A busbar box on the side wall of a battery cabinet needs a removable cover. With it on, a 12 mm test finger must reach no live metal (58 V); a fitter should still see the joints.

- Datum: midway between two pillars, on their end faces; x toward the door, y up, z toward the battery modules.
- The pillars are 24 across, at y ±108. The upper has an M6 thread. The lower carries a fixed peg: shoulder 8 across and 2.5 long, head 13 across and 3.1 high.
- The box's floor is at z -60. Its end walls reach z -0.5, at y ±130, and run from x -88 to 79.5; their corners next to the cover are rounded to a radius of 4. The lower wall has two notches 18 wide, at x ±62, open toward the cover; the main cables of 70 mm² fill their width. The upper wall has two holes 21 across, also at x ±62, each filled by three leads; a slit 9 wide runs from the front hole to the wall's front edge, and one from the rear hole to its rear edge. A steel panel closes the rear at x -90.6; the side toward the door is open.
- Modules stand as near as z 11.5 and, with their handles, reach up to y 74. The cover must come off with them in place.
- Flame class V-0.
- Yearly need: 1,000.

Two sides of the box are open, the one toward the modules and the one toward the door. One L-shaped sheet closes both. It is clear V-0 polycarbonate, 2 mm thick, cut on a steel-rule die and bent hot; 1,000 a year don't call for a mould.

The modules hide the lower pillar, so no tool gets there. The cover therefore has a keyhole at that end: an 8.6 mm slot round the peg's shoulder, and 13 mm further back a 13.6 mm hole that passes its head. The only screw sits at y 108, 34 above the handles. With it out, the cover slides 13 toward the door and lifts over the peg's head. Its outer face then stands at z 7.6, still 3.9 from the modules.

The return lies at x 80, just in front of the end walls, and is 55 deep. It stops 5 mm above the box's floor, too little for the finger. At the rear, the sheet ends 2.6 mm before the panel. At the lower end it runs 25 past the wall, over the main cables where they leave the box.

The model, in CadQuery:

```python
"""Busbar guard. It comes off with the modules in place: its one screw lies above them, and its keyhole slides forward off the peg."""

import cadquery as cq

SHEET_CORNER = 5
CLEAR = {4: 4.5, 5: 5.5, 6: 6.6, 8: 9, 10: 11}
PEG_SHOULDER = (8, 2.5)
PEG_HEAD = (13, 3.1)
INSULATOR_PITCH = 216
GUARD_T = 2
GUARD_R = 4
GUARD_FRONT = 80
GUARD_REAR = 88
SHROUD_L = 260
GUARD_ENDS, GUARD_RETURN, KEYHOLE_L, KEYHOLE_PLAY = (-155, SHROUD_L / 2), 55, 13, 0.6

x = GUARD_FRONT + GUARD_T
guard = (
    cq.Workplane("XZ", origin=(0, GUARD_ENDS[0], 0))
    .moveTo(-GUARD_REAR, 0)
    .lineTo(GUARD_FRONT - GUARD_R, 0)
    .tangentArcPoint((GUARD_FRONT, -GUARD_R), relative=False)
    .lineTo(GUARD_FRONT, -GUARD_RETURN)
    .lineTo(x, -GUARD_RETURN)
    .lineTo(x, -GUARD_R)
    .tangentArcPoint((GUARD_FRONT - GUARD_R, GUARD_T), relative=False)
    .lineTo(-GUARD_REAR, GUARD_T)
    .close()
    .extrude(GUARD_ENDS[0] - GUARD_ENDS[1])
    .edges("(|Z and <X) or (|X and <Z)")
    .fillet(SHEET_CORNER)
)

screw_hole = cq.Workplane("XY").moveTo(0, INSULATOR_PITCH / 2).circle(CLEAR[6] / 2).extrude(GUARD_T)

slot_w = PEG_SHOULDER[0] + KEYHOLE_PLAY
keyhole = (
    cq.Workplane("XY")
    .moveTo(-KEYHOLE_L / 2, -INSULATOR_PITCH / 2)
    .slot2D(KEYHOLE_L + slot_w, slot_w)
    .extrude(GUARD_T)
    .moveTo(-KEYHOLE_L, -INSULATOR_PITCH / 2)
    .circle((PEG_HEAD[0] + KEYHOLE_PLAY) / 2)
    .extrude(GUARD_T)
)

result = guard.cut(screw_hole).cut(keyhole)
```
